This part joins the overhung wheel of a measuring tool to its pole and houses the turn sensor. Datum: the axle's axis, and the tyre's mid-plane; "back" is away from the wheel.

- Two 8 x 22 x 7 mm ball bearings, sealed on both sides, on an axle seat from 24 to 48 mm back.
- The wheel's hub skirt, 44.6 mm in radius inside, ends 21 mm back; the ribs inside it end 15 mm back.
- A 29 mm pole tube with a 1.5 mm groove on the wheel side: axis 40 mm back, foot 44 mm above the axle. Its 4 mm blind rivets sit 52.5 and 76 mm above the axle. The stand's bracket is on the tube too, from 88.5 mm above the axle up.
- A half-ring sensor board, radius 31.5 mm, underside 44.4 mm back, 2.9 mm tapping screws 25 mm either side and 7 mm up.
- A rotor of 27 mm radius behind it, on an axle that ends 57 mm back, under a removable cover with three of the same screws at 37.5 mm radius.
- A lead from pole to board through a grommet (8 mm hole, 1.5 mm panel).
- 50 N sideways at the tread, 159 mm below the axle.
- Rain runs down the pole. 20,000 a year.

The side push sets the bearings as far apart as their seat allows: 17 mm between centres, so 50 N x 159 mm gives 470 N on each. That load, and the press fits, call for glass-filled nylon, moulded with a slide for the pole's socket.

A drum of 42 mm radius closes round everything and puts its nose 5 mm inside the wheel's skirt, so mud has to turn a corner. In the middle, a boss with about 2.5 mm round the bearings is braced by three ribs. Each seat is 0.04 mm tight on the radius, and a land between them means that the bearings go in from opposite ends.

The sleeve holds 44.5 mm of tube in a wall that the socket's draft thins from 2.4 mm at the tube's foot to 1.9 mm at the mouth. Under the tube is a small sump with a floor, which carries the grommet. Two drains lead water from the sump out at the back, past the drum, and the drum has a drain of its own at the bottom. Posts for the board and the cover are cored from the front to avoid thick lumps.

The part in FreeCAD (millimetres):

```python
"""Carrier. From the brief's datum, z runs back along the axle and y up.
TUBE_FOOT, SOCKET_TOP and RIVETS are heights over the floor, which is WHEEL_R below the axle.
Only the first of TUBES, the pole's bottom tube, and the first two RIVETS are used here."""

import math
import FreeCAD as App
import Part
from FreeCAD import Vector

DRAFT = 0.6
FILLED_PILOT = 2.6
WHEEL_R = 159
BEARINGS, BEARING_D, BEARING_W = (24, 41), 22, 7  # 608
DRUM_R, DRUM_FRONT, DRUM_BACK = 42, 16, 58
COVER_SCREWS = 37.5, (30, 150, 270)  # radius, angles
SOCKET_FLOOR, GROMMET_Z, GROMMET = 41, 37, (8, 1.5, 12, 1.8)  # a floor shuts the drum off from the pole; hole, panel, flange across and high
SENSOR_Z = 44.4
SENSOR_SCREWS = [(-25, 7), (25, 7)]
POLE_Y, TUBES, TUBE_WALL, GROOVE, GROOVE_AT = 40, (29, 25, 21), 1, 1.5, 16.3
TUBE_FOOT, SOCKET_TOP, SLEEVE_R = 203, 247.5, 17
RIVETS = (211.5, 235, 258, 288)
RIVET_HOLE = 4.1
RIVET_GRIP = 4.5

ORIGIN, X_AXIS, Z_AXIS = Vector(0, 0, 0), Vector(1, 0, 0), Vector(0, 0, 1)


def turned(*points):
    """The outline (radius, z), revolved."""
    outline = [Vector(r, 0, z) for r, z in points]
    return Part.Face(Part.makePolygon(outline + outline[:1])).revolve(ORIGIN, Z_AXIS, 360)


def peg(d, tip, root, angle=DRAFT):
    """A drafted boss or core pin along z, d across at its tip."""
    return turned((0, tip), (d / 2, tip), (d / 2 + abs(root - tip) * math.tan(math.radians(angle)), root), (0, root))


def block(x0, x1, y0, y1, z0, z1, angle=0):
    """A box or rib that has these sizes at z0, and is drafted toward z1."""
    middle = Vector((x0 + x1) / 2, (y0 + y1) / 2, z0)
    a, b, height = (x1 - x0) / 2, (y1 - y0) / 2, abs(z1 - z0)
    inset = height * math.tan(math.radians(angle))
    wedge = Part.makeWedge(-a, 0, -b, inset - b, inset - a, a, height, b, b - inset, a - inset)
    return wedge.rotated(ORIGIN, X_AXIS, 90 if z1 > z0 else -90).translated(middle)


def pilot(mouth, floor, d):
    """The cored hole for a tapping screw."""
    return peg(d, mouth, floor, -DRAFT)


def drum_room():
    """With a flat under the grommet."""
    half = GROMMET[2] / 2 + 0.7
    flat = block(-half, half, 30, SOCKET_FLOOR - GROMMET[1] + 0.2, DRUM_BACK, GROMMET_Z - half, DRAFT)
    return peg(2 * DRUM_R - 6.4, DRUM_FRONT + 2.8, DRUM_BACK).fuse(flat)


def socket_bore():
    """The room for the bottom tube in the carrier, a sump under it, and the grommet's hole."""
    sump = SOCKET_FLOOR + WHEEL_R - TUBE_FOOT
    inside = TUBES[0] - 2 * TUBE_WALL
    inset = abs(sump) * math.tan(math.radians(DRAFT))
    bore = (
        socket(TUBES[0], SOCKET_TOP - TUBE_FOOT)
        .fuse(Part.makeLoft([tube_section(inside), tube_section(inside, sump, inset)], True, True))
        .fuse(peg(GROMMET[0], sump - 3, sump, 0).translated(Vector(0, GROMMET_Z - POLE_Y, 0)))
    )
    # half a turn about the diagonal swaps y and z
    return bore.rotated(ORIGIN, Vector(0, 1, 1), 180).translated(Vector(0, TUBE_FOOT - WHEEL_R, POLE_Y))


def drum_drain():
    return block(6, 11, -DRUM_R - 1, 6 - DRUM_R, DRUM_BACK, DRUM_BACK - 3)


def tube_section(d, z=0, inset=0):
    """Round, with a groove in front; all sizes nest."""
    lip = 0.8
    outer, groove = d / 2, GROOVE_AT - d / 2 + GROOVE
    # the lip's centre, from its distances to the centres of the tube and the groove
    a, b = outer - lip, groove + lip
    y = (b**2 - a**2 - GROOVE_AT**2) / (2 * GROOVE_AT)
    x = math.sqrt(a**2 - y**2)
    outward = Vector(x, y, 0).normalize()
    inward = Vector(-x, -GROOVE_AT - y, 0).normalize()
    between = (outward + inward).normalize()
    right = [Vector(x, y, z) + v * (lip - inset) for v in (outward, between, inward)]
    left = [Vector(-p.x, p.y, p.z) for p in right]
    arcs = [
        Part.Arc(right[0], Vector(0, outer - inset, z), left[0]),
        Part.Arc(left[0], left[1], left[2]),
        Part.Arc(left[2], Vector(0, groove + inset - GROOVE_AT, z), right[2]),
        Part.Arc(right[2], right[1], right[0]),
    ]
    return Part.Wire([arc.toShape() for arc in arcs])


def socket(d, depth, key=6):
    """A drafted room for a tube, from its floor up; the key and two straight ribs hold the tube."""
    relief = peg(d + 0.2, 0, depth).cut(block(-key / 2, key / 2, -d / 2 - 3, -d / 2 + 3, 0, depth, DRAFT))
    for angle in (30, 150):
        rib = block(d / 2 - 1.5, d / 2 + 1.5, -0.6, 0.6, 0, depth, DRAFT)
        relief = relief.cut(rib.rotated(ORIGIN, Z_AXIS, angle))
    return Part.Face(tube_section(d)).extrude(Vector(0, 0, depth)).fuse(relief)


def rivet_hole():
    """With a flat under the head; z points out of the sleeve."""
    flat = TUBES[0] / 2 - GROOVE - TUBE_WALL + RIVET_GRIP - SLEEVE_R
    return turned((0, -6), (RIVET_HOLE / 2, -6), (RIVET_HOLE / 2, flat), (4.4, flat), (4.9, 0.5), (0, 0.5))


seat, inner = BEARING_D / 2 - 0.04, BEARINGS[1] + BEARING_W
screw_r, screw_angles = COVER_SCREWS
posts = [(screw_r * math.cos(math.radians(a)), screw_r * math.sin(math.radians(a)), DRUM_BACK) for a in screw_angles]
posts += [(x, y, SENSOR_Z) for x, y in SENSOR_SCREWS]

carrier = turned((0, DRUM_FRONT), (DRUM_R - 0.3, DRUM_FRONT), (DRUM_R, POLE_Y), (DRUM_R - 0.2, DRUM_BACK), (0, DRUM_BACK))
sleeve = Part.makeCylinder(
    SLEEVE_R, SOCKET_TOP - WHEEL_R - DRUM_R / 2, Vector(0, DRUM_R / 2, POLE_Y), Vector(0, 1, 0)
)
carrier = carrier.fuse(sleeve).cut(drum_room()).cut(socket_bore())
carrier = carrier.fuse(peg(BEARING_D + 5, inner, DRUM_FRONT + 1))
for angle in screw_angles:  # ribs brace the bearings' boss
    rib = block(screw_r - 26, screw_r, -1, 1, DRUM_FRONT + 1, POLE_Y - 3, DRAFT)
    carrier = carrier.fuse(rib.rotated(ORIGIN, Z_AXIS, angle))
carrier = carrier.cut(
    turned((0, DRUM_FRONT), (seat + 0.3, DRUM_FRONT), (seat, BEARINGS[0]), (seat, BEARINGS[0] + BEARING_W), (seat - 1.2, BEARINGS[0] + BEARING_W),
           (seat - 1, BEARINGS[1]), (seat, BEARINGS[1]), (seat, inner), (0, inner))
)
for x, y, top in posts:  # cored from the front
    at = Vector(x, y, 0)
    carrier = (
        carrier.fuse(peg(7, top, DRUM_FRONT + 1).translated(at))
        .cut(peg(3.8, top - 12, DRUM_FRONT).translated(at))
        .cut(pilot(top, top - 10, FILLED_PILOT).translated(at))
    )
carrier = carrier.cut(drum_drain())
spread = (DRUM_BACK - POLE_Y - 3) * math.tan(math.radians(DRAFT))
for x in (-11, 11):  # what runs down the pole leaves the sump outside the drum
    slot = block(-1.5 - spread, 1.5 + spread, -0.4 - spread, 3.6 + spread, DRUM_BACK, POLE_Y + 3, DRAFT)
    carrier = carrier.cut(slot.translated(Vector(x, SOCKET_FLOOR, 0)))
for z in RIVETS[:2]:
    hole = rivet_hole().rotated(ORIGIN, X_AXIS, 180)
    carrier = carrier.cut(hole.translated(Vector(0, z - WHEEL_R, POLE_Y - SLEEVE_R)))

result = carrier.removeSplitter()
Part.show(result)
```
